- Needed: 1,000 a year, one for each robot arm.
- It sits on a servo motor and drives the first wheel of the gearing that rolls the forearm.
- The wheel has 119 teeth of module 1.5, 20°, unshifted. Its axis is 102 mm from the motor's, and its teeth lie 60 to 82 mm from the motor's flange face, the datum.
- The motor's shaft is 24 mm thick and ends at 32 mm, with an M6 thread in its end. An 8 mm wide key stands 3 mm out of it, from 6 to 27 mm.
- Peak torque is 42 Nm in either direction, for seconds at a time.
- The gear case is splashed with oil and leaves more than 40 mm free beyond the teeth.

The wheel and the centre distance leave room for 17 teeth with a root diameter of 21.75 mm. That is less than the 24 mm shaft, so the teeth can't sit over it and have to stand in front. I make a stepped piece: a 36 mm hub on the shaft, a 21.15 mm neck, then 22 mm of teeth.

The overhang has to be checked. At 42 Nm the tooth force is 42 / 0.01275 = 3.3 kN, or 3.5 kN along the line of pressure. It acts 35 mm from the hub and bends the neck with about 130 MPa. That holds for a smooth neck. A sharp corner between neck and hub would about triple the stress there, to some 400 MPa, reversed at every turn. That leaves no reserve against fatigue, so the corner has a 2 mm radius, and the peak is about 230 MPa. Case-hardened 16MnCr5 takes that, and the teeth need the hard surface anyway.

The neck lies 0.3 mm below the root, so the hob leaves the teeth cleanly. A long M6 screw through the centre pulls the bore's floor against the shaft's end; there is room for its head beyond the teeth. The bore ends at that floor, so the key gets a slot milled through the hub's wall. The bore is ground last.

CAD program (build123d, mm):

```python
"""Pinion 4."""

import math
from collections import namedtuple
from build123d import *

HAND = 200
LEAD = 0.8  # lead-in chamfer of bores, spigots and shaft ends
PLAY = 0.06  # comes off a spigot that slides into its H7 bore
TIGHT = 0.06  # is added to a pin or bush that is pressed in
SEAT, LARGE_SEAT = 0.012, 0.04  # interference of the ring of a small and of a large bearing
CLEARANCE = {3: 3.4, 4: 4.5, 5: 5.5, 6: 6.6, 8: 9, 10: 11, 12: 13.5, 16: 17.5, 20: 22, 24: 25}
GUIDE_SLEEVE = (36, -6, 10)
DECK_PAD = 440
GEAR_1_Z = 354
GEAR_1_FACE = 26
STOP_PIN_D = 50
STOP_PIN_FREE = 120
STOP_PIN_HELD = 70
GUIDE_BORE = 105
GUIDE_RING_Z = 430
GUIDE_FLANGE = 132
CRANK_EAR = (32, 63)
BALANCER_FRONT = 362
TRUNNION_FACE = 176
CAP_RIM = 7
GUIDE_ENDS, GUIDE_BUSH, GUIDE_RIM, WIPER = (130, 405), (69.85, 50.8), 18, 6.35
TRUNNION_FLOOR = 169
TRUNNION_BEARING_Z = 183
TRUNNION_SCREW_Z = 195
SPRING_STEPS = [(116, 0), (116, 4, -1), (89.5, 4), (89.5, 8, -1), (67, 8)]
HOUSING_REAR = -245
GEAR_COVER_REAR = -285
GEAR_4_X = -160
TUBE_JOINT = 5  # tube and tail shaft are two pieces, as the lathe takes 300 mm
ECCENTRIC_BUSH = (60, 19)
LAYSHAFT_FRONT = -165
BUSH_FLOOR = 6
BUSH_STEM = 16
BUSH_END = 39
FORK_GAP = 89
CHEEK_LEFT = 120
MOTOR_5_Y, GEAR_5_Y, GEAR_5_FACE = -115, -164, 14
TILT_HALF = 82
REDUCER_6_X = 178
TOOL_FLANGE = 200
TOOL_RECESS = 100
HUB_D = 184
HUB_THICK = 22
YOKE_SPACER = (22.225, 16)
HANGER_D = 14.287
HANGER_LENGTH = 168
JAW_NOSE = (10, -69.5)
SPOOL_D, SPOOL_FLANGE, SPOOL_TOP, SPOOL_GROOVE = 28, 3, -36, 9.1
Gear = namedtuple("Gear", "module teeth shift backlash")
GEARS = {"Pinion 1": Gear(2.5, 18, 0, 0.08), "Idler 1": Gear(2.5, 45, 0, 0.12), "Centre wheel": Gear(2.5, 90, 0, 0.17),
         "Pinion 4": Gear(1.5, 17, 0, 0.05), "Layshaft wheel": Gear(1.5, 119, 0, 0.14), "Layshaft": Gear(2.5, 14, 0.3, 0.04),
         "Tube wheel": Gear(2.5, 104, -0.3, 0.13), "Pinion 5": Gear(2, 20, 0, 0.07), "Idler 5": Gear(2, 90, 0, 0.14), "Input wheel": Gear(2, 80, 0, 0.14)}
PRESSURE_ANGLE = 20
Motor = namedtuple("Motor", "width corner length flange pilot shaft reach key pcd screw kg sold")
MOTORS = {
    "Main motor": Motor(180, 44, 205, 20, 110, 32, 38, 10, 215, 12, 22,
                        "AC servo motor 180 frame, 400 V, 24 Nm, 15 A, 3600 rpm, IP67, with 24 V brake, resolver and thermistor"),
    "Shoulder motor": Motor(180, 44, 295, 20, 110, 32, 38, 10, 215, 12, 32,
                            "AC servo motor 180 frame, 400 V, 32 Nm, 20 A, 3600 rpm, IP67, with 24 V brake, resolver and thermistor"),
    "Wrist motor": Motor(140, 36, 205, 16, 95, 24, 32, 8, 165, 10, 14,
                         "AC servo motor 140 frame, 400 V, 20 Nm, 12.5 A, 3600 rpm, IP67, with 24 V brake, resolver and thermistor"),
    "Flange motor": Motor(100, 29, 165, 10, 70, 19, 28, 6, 115, 8, 6,
                          "AC servo motor 100 frame, 400 V, 6 Nm, 4 A, 3600 rpm, IP67, with 24 V brake, resolver and thermistor")}
HUB_GAP = 4
BEARINGS = {"Idler bearing": (20, 47, 20.6, "double-row angular contact ball bearing 3204"),
            "Eye bearing": (40, 90, 38, "sealed spherical roller bearing BS2-2308"),
            "Trunnion bearing": (50, 90, 28, "sealed spherical roller bearing BS2-2210"),
            "Front bearing": (150, 210, 38, "taper roller bearing 32930"),
            "Rear bearing": (100, 150, 32, "taper roller bearing 32020"),
            "Layshaft bearing": (25, 52, 19.25, "taper roller bearing 32205"),
            "Support bearing": (100, 125, 13, "sealed ball bearing 61820")}
CIRCLIP_GROOVE = (49.5, 1.85)
GROOVE = (2, 3.4)
Z = Vector(0, 0, 1)
HERE = Location()


def up(z):
    return Pos(0, 0, z)


def polar(radius, degrees):
    return radius * math.cos(math.radians(degrees)), radius * math.sin(math.radians(degrees))


def grid(width, height, centre=(0, 0)):
    return [(centre[0] + u * width / 2, centre[1] + v * height / 2) for u, v in ((1, 1), (-1, 1), (-1, -1), (1, -1))]


def pitch_radius(name):
    return GEARS[name].module * GEARS[name].teeth / 2


def tip_radius(name):
    return pitch_radius(name) + GEARS[name].module * (1 + GEARS[name].shift)


IDLER_SPACER, IDLER_PIN_DEPTH = 4, 22
CUT = Mode.SUBTRACT


def outline(points):
    """A face from corners (u, v); a third number rounds the corner or, if negative, chamfers it."""
    corners = []
    for before, corner, after in zip([points[-1], *points], points, [*points[1:], points[0]]):
        at, size = Vector(*corner[:2]), corner[2] if len(corner) > 2 else 0
        back, on = ((Vector(*p[:2]) - at).normalized() for p in (before, after))
        half = math.radians(back.get_angle(on)) / 2
        reach = size / math.tan(half) if size > 0 else -size
        crown = at + (back + on).normalized() * (size / math.sin(half) - size) if size > 0 else None
        corners.append((at + back * reach, crown, at + on * reach))
    rim = []
    for (start, crown, end), (following, _, _) in zip(corners, [*corners[1:], corners[0]]):
        if (end - start).length > 1e-6:
            rim.append(Edge.make_line(start, end) if crown is None else Edge.make_three_point_arc(start, crown, end))
        if (following - end).length > 1e-6:
            rim.append(Edge.make_line(end, following))
    return Face(Wire(rim))


def panel(width, height, corner=0, centre=(0, 0)):
    return outline([(u, v, corner) for u, v in grid(width, height, centre)])


def prism(face, low, high, edge=0):
    solid = Solid.extrude(up(min(low, high)) * face, Z * abs(high - low))
    return solid.fillet(edge, solid.edges().filter_by(Plane.XY)) if edge else solid


def feature(solid, at=HERE, mode=Mode.ADD, root=0):
    """Adds or cuts a solid in one or several frames; root fillets the corner that this leaves."""
    add([frame * solid for frame in (at if isinstance(at, list) else [at])], mode=mode)
    if root:
        fillet(edges(Select.NEW), root)


def pad(face, low, high, at=HERE, edge=0, mode=Mode.ADD, root=0):
    """Extrudes a face between two heights; edge rounds both ends."""
    feature(prism(face, low, high, edge), at, mode, root)


def spin(points, at=HERE, mode=Mode.ADD, root=0):
    """Revolves a half section of (radius, height) corners about the z of one or several frames."""
    feature(Solid.revolve(Plane.XZ * outline(points), 360, Axis.Z), at, mode, root)


def width(bearing):
    return BEARINGS[bearing][2]


SUPPORT_Y, SLEEVE_RING_Y = TILT_HALF - width("Support bearing"), FORK_GAP + 8
JOURNAL = BEARINGS["Layshaft bearing"][0] + SEAT


def bush_section(bore, outside, low, high):
    return [(bore / 2, low, -0.5), (outside / 2, low, -LEAD), (outside / 2, high, -LEAD), (bore / 2, high, -0.5)]


def groove(bore, middle, over=-PLAY):
    """The corners of an O-ring's groove in a spigot."""
    rim, floor, low, high = (bore + over) / 2, bore / 2 - GROOVE[0], middle - GROOVE[1] / 2, middle + GROOVE[1] / 2
    return [(rim, low), (floor, low), (floor, high), (rim, high)]


def pinion_section(name, kind, start, end, screw, sunk=0):
    """A pinion that bottoms on its motor's shaft; its teeth run from start to end, below the flange face."""
    motor, tip, neck = MOTORS[kind], tip_radius(name), pitch_radius(name) - 1.25 * GEARS[name].module - 0.3
    hub, hole = motor.shaft * 0.75, CLEARANCE[screw] / 2
    root = min(2, (hub - neck) / 2)  # rounds the corner of neck and hub against fatigue; a low step has room for less
    pocket = [(hole, sunk - end), (7, sunk - end), (7, -end)] if sunk else [(hole, -end)]
    return [*pocket, (tip, -end, -0.5), (tip, -start), (neck, -start), (neck, -motor.reach - 4, root), (hub, -motor.reach - 4), (hub, -HUB_GAP, -LEAD),
            (motor.shaft / 2, -HUB_GAP, -LEAD), (motor.shaft / 2, -motor.reach), (hole, -motor.reach)]


PINIONS = {1: ("Pinion 1", "Main motor", DECK_PAD - GEAR_1_Z - GEAR_1_FACE, DECK_PAD - GEAR_1_Z, 8, 9),
           4: ("Pinion 4", "Wrist motor", 60, 82, 6, 0), 5: ("Pinion 5", "Wrist motor", MOTOR_5_Y - GEAR_5_Y + 1, 65, 6, 0)}
IDLER_END, IDLER_BORE = IDLER_SPACER + width("Idler bearing"), BEARINGS["Idler bearing"][1] - SEAT
IDLER_HUB_R, IDLER_HUB_END, IDLER_GROOVE_END = 32, 30.5, IDLER_END + CIRCLIP_GROOVE[1]
IDLER_HUB = [(IDLER_HUB_R, IDLER_HUB_END, -LEAD), (IDLER_BORE / 2, IDLER_HUB_END, -LEAD), (IDLER_BORE / 2, IDLER_GROOVE_END),
             (CIRCLIP_GROOVE[0] / 2, IDLER_GROOVE_END), (CIRCLIP_GROOVE[0] / 2, IDLER_END), (IDLER_BORE / 2, IDLER_END),
             (IDLER_BORE / 2, IDLER_SPACER), (20.5, IDLER_SPACER)]
BUSH_OUTSIDE, BUSH_RING_Z = ECCENTRIC_BUSH[0] - 0.02, -12
LAYSHAFT_SEAT = 28 + LARGE_SEAT
TRUNNION_HEAD = TRUNNION_BEARING_Z + width("Trunnion bearing")
FRONT_BUSH_Z = GUIDE_ENDS[1] - WIPER - GUIDE_BUSH[1]
TUBE_WHEEL = (-240, -200)
LAYSHAFT_WHEEL = (-197, -175)
SPOOL_LOW, SPOOL_HIGH = (JAW_NOSE[1] + side * SPOOL_GROOVE / 2 for side in (-1, 1))
TURNED = {
    **{spec[0]: pinion_section(*spec) for spec in PINIONS.values()},
    "Idler 1": [(20.5, 1), (tip_radius("Idler 1"), 1, -0.5), (tip_radius("Idler 1"), 1 + GEAR_1_FACE, -0.5), (IDLER_HUB_R, 1 + GEAR_1_FACE), *IDLER_HUB],
    "Idler 5": [(20.5, 1), (IDLER_HUB_R, 1, -LEAD), (IDLER_HUB_R, 10), (tip_radius("Idler 5"), 10, -0.5), (tip_radius("Idler 5"), IDLER_END, -0.5),
                (IDLER_HUB_R, IDLER_END), *IDLER_HUB],
    "Idler pin": [(4.5, -IDLER_PIN_DEPTH), (10 + SEAT / 2, -IDLER_PIN_DEPTH, -LEAD), (10 + SEAT / 2, IDLER_END), (13, IDLER_END), (13, IDLER_END + 3, -0.5),
                  (7, IDLER_END + 3),
                  (7, IDLER_END - 5), (4.5, IDLER_END - 5)],
    "Idler spacer": bush_section(20.2, 26, 0, IDLER_SPACER),
    "Centre wheel": [(56, 4), (69, 4), (69, 0, -LEAD), (tip_radius("Centre wheel"), 0, -0.5), (tip_radius("Centre wheel"), GEAR_1_FACE, -0.5),
                     (56, GEAR_1_FACE, -LEAD)],
    "Input wheel": bush_section(20, 2 * tip_radius("Input wheel"), 0, GEAR_5_FACE),
    "Tube wheel": bush_section(100, 2 * tip_radius("Tube wheel"), *TUBE_WHEEL),
    "Wheel spacer": bush_section(100.1, 110, TUBE_WHEEL[1], GEAR_4_X),
    "Layshaft wheel": [(14, LAYSHAFT_WHEEL[0], -LEAD), (tip_radius("Layshaft wheel"), LAYSHAFT_WHEEL[0], -0.5),
                       (tip_radius("Layshaft wheel"), LAYSHAFT_WHEEL[1], -0.5),
                       (28, LAYSHAFT_WHEEL[1]), (28, LAYSHAFT_FRONT - 4), (19, LAYSHAFT_FRONT), (14, LAYSHAFT_FRONT, -0.5)],
    "Layshaft": [(0, HOUSING_REAR - 19), (JOURNAL / 2, HOUSING_REAR - 19, -LEAD), (JOURNAL / 2, HOUSING_REAR), (tip_radius("Layshaft"), HOUSING_REAR, -2),
                 (tip_radius("Layshaft"), LAYSHAFT_WHEEL[0], -0.5), (LAYSHAFT_SEAT / 2, LAYSHAFT_WHEEL[0]), (LAYSHAFT_SEAT / 2, LAYSHAFT_FRONT - 0.5, -0.5),
                 (JOURNAL / 2, LAYSHAFT_FRONT - 0.5), (JOURNAL / 2, LAYSHAFT_FRONT + 19, -LEAD), (0, LAYSHAFT_FRONT + 19)],
    "Eccentric bush": [(0, -BUSH_END), (6, -BUSH_END, -1), (6, -21), (4.7, -21), (4.7, -18), (BUSH_STEM / 2 - 0.1, -18, -LEAD),
                       *groove(BUSH_STEM, BUSH_RING_Z, -0.2), (BUSH_STEM / 2 - 0.1, -BUSH_FLOOR), (BUSH_OUTSIDE / 2, -BUSH_FLOOR, -LEAD),
                       (BUSH_OUTSIDE / 2, ECCENTRIC_BUSH[1], -0.5), (22, ECCENTRIC_BUSH[1]), (22, -2), (0, -2)],
    "Tail shaft": [(35, GEAR_COVER_REAR, -4), (47.5, GEAR_COVER_REAR, -2), (47.5, -262), (50, -262, -1.5), (50, -243), (48.5, -243), (48.5, -238), (50, -238),
                   (50, -237), (50 + LARGE_SEAT / 2, -236), (50 + LARGE_SEAT / 2, TUBE_JOINT - 18),
                   (70, TUBE_JOINT - 18, -LEAD), (70, TUBE_JOINT, -LEAD), (43 - PLAY / 2, TUBE_JOINT), (43 - PLAY / 2, TUBE_JOINT + 6, -LEAD),
                   (35, TUBE_JOINT + 6, -2)],
    "Cable guide": [(46.5, 205, -2), ((GUIDE_BORE - PLAY) / 2, 205, -2), *groove(GUIDE_BORE, GUIDE_RING_Z), ((GUIDE_BORE - PLAY) / 2, DECK_PAD),
                    (GUIDE_FLANGE / 2, DECK_PAD, -0.5), (GUIDE_FLANGE / 2, DECK_PAD + 6, -LEAD), (46.5, DECK_PAD + 6, -5)],
    "Stop pin": [(0, -STOP_PIN_FREE), ((STOP_PIN_D - PLAY) / 2, -STOP_PIN_FREE, -3), ((STOP_PIN_D - PLAY) / 2, STOP_PIN_HELD, -2), (0, STOP_PIN_HELD)],
    "Guide sleeve": bush_section(26, GUIDE_SLEEVE[0] - 0.02, *GUIDE_SLEEVE[1:]),
    "Trunnion pin": [(8.75, TRUNNION_FLOOR + 0.5), (25 - SEAT / 2, TRUNNION_FLOOR + 0.5, -LEAD), (25 - SEAT / 2, TRUNNION_HEAD), (29, TRUNNION_HEAD),
                     (29, TRUNNION_HEAD + 6, -LEAD), (13, TRUNNION_HEAD + 6, -0.5), (13, TRUNNION_SCREW_Z), (8.75, TRUNNION_SCREW_Z)],
    "Trunnion spacer": bush_section(50.1, 62, TRUNNION_FACE, TRUNNION_BEARING_Z),
    "Crank pin": [(0, -CRANK_EAR[1] - 8), (31, -CRANK_EAR[1] - 8, -1.5), (31, -CRANK_EAR[1], -0.5), (25 + TIGHT / 2, -CRANK_EAR[1]),
                  (25 + TIGHT / 2, -width("Eye bearing") / 2, -LEAD),
                  (20.01, -width("Eye bearing") / 2), (20.01, CRANK_EAR[1] - 2, -2), (0, CRANK_EAR[1] - 2)],
    "Crank sleeve": bush_section(40, 50 + TIGHT, width("Eye bearing") / 2, CRANK_EAR[1]),
    "Piston": [(12.5, -25), (40, -25), (51, -14), (138, -14, -LEAD), (138, 0, -LEAD), *SPRING_STEPS, (67, 30, -4), (30.2, 30, -LEAD), (30.2, 0), (12.5, 0)],
    "Rod guide": [(32, GUIDE_ENDS[0] + GUIDE_BUSH[1]), (GUIDE_BUSH[0] / 2, GUIDE_ENDS[0] + GUIDE_BUSH[1]), (GUIDE_BUSH[0] / 2, GUIDE_ENDS[0], -LEAD),
                  (44, GUIDE_ENDS[0], -3), (44, 315), (60 - PLAY / 2, 338),
                  (60 - PLAY / 2, BALANCER_FRONT), (88, BALANCER_FRONT, -LEAD), (88, BALANCER_FRONT + GUIDE_RIM, -2), (60, BALANCER_FRONT + GUIDE_RIM),
                  (46, GUIDE_ENDS[1]), (GUIDE_BUSH[0] / 2, GUIDE_ENDS[1], -LEAD), (GUIDE_BUSH[0] / 2, FRONT_BUSH_Z), (32, FRONT_BUSH_Z)],
    "Balancer cap": [(0, 17), (24, 17), (24, 0, -LEAD), (90, 0), (90, CAP_RIM, -1.5), (66, CAP_RIM), (38, 21), (0, 21)],
    "Support sleeve": [(42, SUPPORT_Y, -2), (49.99, SUPPORT_Y, -LEAD), (49.99, TILT_HALF + 1), (53, TILT_HALF + 1), (53, FORK_GAP),  # its bearing floats
                       (63 - PLAY / 2, FORK_GAP, -LEAD), *groove(126, SLEEVE_RING_Y), (63 - PLAY / 2, CHEEK_LEFT),
                       (80, CHEEK_LEFT, -0.5), (80, CHEEK_LEFT + 6, -LEAD), (58, CHEEK_LEFT + 6), (42, 98)],
    "Tool flange": [(0, -13), (TOOL_RECESS / 2, -13), (TOOL_RECESS / 2, REDUCER_6_X - HAND, -LEAD), (TOOL_FLANGE / 2, REDUCER_6_X - HAND, -1.5),
                    (TOOL_FLANGE / 2, -6, -1.5), (60, -6), (60, 0, -0.5),
                    (20 - PLAY / 2, 0), (20 - PLAY / 2, 4, -LEAD), (0, 4)],
    "Adapter hub": [(0, -HUB_THICK), (HUB_D / 2, -HUB_THICK, -LEAD), (HUB_D / 2, 0, -LEAD), ((TOOL_RECESS - PLAY) / 2, 0), ((TOOL_RECESS - PLAY) / 2, 5, -LEAD),
                    (44, 5), (44, 0), (0, 0)],
    "Hanger": [(0, -HANGER_LENGTH), (HANGER_D / 2, -HANGER_LENGTH, -0.5), (HANGER_D / 2, 0), (3.8, 0), (3.8, 3), (5, 3), (5, 16, -1), (0, 16)],
    "Yoke spacer": bush_section(CLEARANCE[12], YOKE_SPACER[0], 0, YOKE_SPACER[1]),
    "Jaw spool": [(0, SPOOL_LOW - SPOOL_FLANGE), (SPOOL_D / 2 - 1, SPOOL_LOW - SPOOL_FLANGE, -0.5), (SPOOL_D / 2 - 1, SPOOL_LOW), (5, SPOOL_LOW), (5, SPOOL_HIGH),
                  (SPOOL_D / 2, SPOOL_HIGH), (SPOOL_D / 2, SPOOL_HIGH + SPOOL_FLANGE, -0.5), (8.5, SPOOL_HIGH + SPOOL_FLANGE), (8.5, SPOOL_TOP, -0.5),
                  (0, SPOOL_TOP)]}


def cut_teeth(name, low, high):
    """Cuts involute gaps between two heights; a tooth stands on +x."""
    module, teeth, shift, backlash = GEARS[name]
    pressure, pitch = math.radians(PRESSURE_ANGLE), pitch_radius(name)
    base, root, tip = pitch * math.cos(pressure), pitch - module * (1.25 - shift), tip_radius(name) + 0.2

    def flank(radius, tooth, side):
        roll = math.acos(min(base / radius, 1))
        half = (module * (math.pi / 2 + 2 * shift * math.tan(pressure)) - backlash) / (2 * pitch) + math.tan(pressure) - pressure - math.tan(roll) + roll
        return polar(radius, 360 * tooth / teeth + side * math.degrees(half))

    start, rim = max(base, root), []
    for tooth in range(teeth):
        for side in (-1, 1):
            rim.append(Edge.make_three_point_arc(*(flank(r, tooth, side) for r in (start, (start + tip) / 2, tip))))
            if root < base:
                rim.append(Edge.make_line(flank(root, tooth, side), flank(base, tooth, side)))
        rim += [Edge.make_line(flank(tip, tooth, -1), flank(tip, tooth, 1)), Edge.make_line(flank(root, tooth, 1), flank(root, tooth + 1, -1))]
    pad(Face(Wire.make_circle(tip + 1), [Wire(rim)]), low, high, mode=CUT)


axis = 4

name, kind, start, end, _, _ = PINIONS[axis]
motor = MOTORS[kind]
with BuildPart() as part:
    spin(TURNED[name])
    cut_teeth(name, -end, -start)
    pad(panel(motor.shaft, motor.key, 0, (motor.shaft / 2, 0)), 4 - motor.reach, 0, mode=CUT)  # slot for the motor's key

result = part.part
```
